A scroll pump's cast aluminium housing needs a KF25 connection (ISO 2861: flange 40 mm, recess 26.2 mm) on its top. From the port's face downward, the housing has an M24 x 1.5 thread 11.5 mm deep, then a 22.5 mm bore to a step at 14 mm, where the bore becomes 19 mm. A loose strainer disc, 0.5 mm thick, lies on that step and has to be held down. Above, a clamp reaches 5 mm below the flange's face, and the connection carries up to 1.7 kg of valve and pipework that sways with the pump. The joint must hold 0.03 mbar; 400 pieces are needed a year.

One turned piece of 304 combines thread, spanner hexagon and flange, so besides the flange there is only one joint to seal. This is done by a 24 x 2 mm O-ring in a groove under the hexagon; it seals on the port's face, and the thread needs no sealant.

The bore is 19 mm, matching the housing. More would cost strength: in the thread's relief the wall is already down to 1.4 mm. Below the thread a plain nose of 21.8 mm runs on to 13.5 mm depth, where it just meets the strainer.

The hexagon is 32 mm across flats and 9 mm high. The flange's face stands 24 mm above the port, which leaves about 10 mm between hexagon and clamp for fitting the clamp. Electropolishing smooths the surfaces that face the vacuum.

The part in build123d (millimetres):

```python
"""Inlet fitting."""

import math
from build123d import *

def polar(radius, degrees):
    return radius * math.cos(math.radians(degrees)), radius * math.sin(math.radians(degrees))


def circle_of(radius, count, start=0):
    return [polar(radius, start + 360 * k / count) for k in range(count)]


COARSE_RELIEF = 3
KF_D = 40
KF_RIM = 3
KF_BACK = 15
KF_RECESS = 26.2
KF_RECESS_DEPTH = 2.5
PORT_THREAD, PORT_PITCH, PORT_DEPTH, PORT_BORE, PORT_HEX = 24, 1.5, 11, 19, 32
INLET_FITTING_L = 24
CUT = Mode.SUBTRACT
MIDDLE = [(0, 0)]


def turned(outline, on=Plane.XY, mode=Mode.ADD):
    """An outline of (radius, height), revolved about the plane's normal; a third size rounds that corner."""
    with BuildSketch(Plane(on.origin, on.x_dir, -on.y_dir)) as half:
        Polygon(*(corner[:2] for corner in outline), align=None)
        for r, z, radius in (corner for corner in outline if len(corner) == 3):
            fillet(half.vertices().sort_by_distance((r, z, 0))[0], radius)
    revolve(half.sketch, Axis(on.origin, on.z_dir), mode=mode)


def rod(d, z0, z1, spots=MIDDLE, on=Plane.XY, mode=Mode.ADD):
    with BuildSketch(on.offset(z0)) as circles:
        with Locations(*spots):
            Circle(d / 2)
    extrude(circles.sketch, z1 - z0, dir=on.z_dir, mode=mode)


def bore(d, z0, z1, spots=MIDDLE, on=Plane.XY):
    rod(d, z0, z1, spots, on, CUT)


def prism(outline, z0, z1, radius=0, on=Plane.XY, mode=Mode.ADD):
    """A polygon extruded; radius is one for all corners, or one for each."""
    radii = radius if isinstance(radius, list) else [radius] * len(outline)
    with BuildSketch(on.offset(z0)) as section:
        Polygon(*outline, align=None)
        for corner, r in zip(outline, radii):
            if r:
                fillet(section.vertices().sort_by_distance((*corner, 0))[0], r)
    extrude(section.sketch, z1 - z0, dir=on.z_dir, mode=mode)


def stud(d, pitch, shoulder, tip, relief):
    """An outside thread with a relief at its shoulder and a chamfer at its tip."""
    way, root = math.copysign(1, tip - shoulder), round(d / 2 - 0.7 * pitch, 1)
    turned([(0, shoulder), (root, shoulder), (root, shoulder + way * relief), (d / 2, shoulder + way * relief), (d / 2, tip - way * (d / 2 - root)), (root, tip), (0, tip)])


def hexagon(flats, z0, z1, mode=Mode.ADD):
    prism(circle_of(flats / math.sqrt(3), 6), z0, z1, mode=mode)


def seal_groove(inner_d, cord, face, way, on=Plane.XY):
    """Face groove that squeezes an O-ring by a quarter."""
    r, wide, floor = inner_d / 2, max(1.3 * cord, 1.5), face + way * 0.75 * cord
    turned([(r, face), (r + wide, face), (r + wide, floor), (r, floor)], on, CUT)


def kf_stub(tube_d, bore_d, root, face, on=Plane.XY):
    """A tube that ends in a KF25 flange."""
    back = face - KF_RIM - (KF_D - tube_d) / 2 * math.tan(math.radians(KF_BACK))
    turned([(bore_d / 2, root), (tube_d / 2, root), (tube_d / 2, back), (KF_D / 2, face - KF_RIM), (KF_D / 2, face), (KF_RECESS / 2, face),
            (KF_RECESS / 2, face - KF_RECESS_DEPTH), (bore_d / 2, face - KF_RECESS_DEPTH)], on)


FITTING_NECK = 26
HEX_CHAMFER = [(PORT_HEX / 2 - 0.2, 0), (18.6, 1.5)]
INLET_HEX_H = 9
PORT_STUD, STRAINER_Z, STRAINER_T = 10, -PORT_DEPTH - 3, 0.5


def port_fitting(length, nut):
    with BuildPart() as fitting:
        turned([(0, 0), *HEX_CHAMFER, *((r, nut - z) for r, z in HEX_CHAMFER[::-1]), (0, nut)])
        hexagon(PORT_HEX, 0, nut, Mode.INTERSECT)
        stud(PORT_THREAD, PORT_PITCH, 0, -PORT_STUD, COARSE_RELIEF)
        bore(PORT_BORE, -PORT_STUD, nut)
        kf_stub(FITTING_NECK, PORT_BORE, nut, length)
        seal_groove(PORT_THREAD, 2, 0, 1)
    return fitting.part


plain = port_fitting(INLET_FITTING_L, INLET_HEX_H)
with BuildPart() as fitting:
    add(plain)
    rod(21.8, STRAINER_Z + STRAINER_T, -PORT_STUD)  # the nose holds the strainer
    bore(PORT_BORE, STRAINER_Z, 0)

result = fitting.part
```
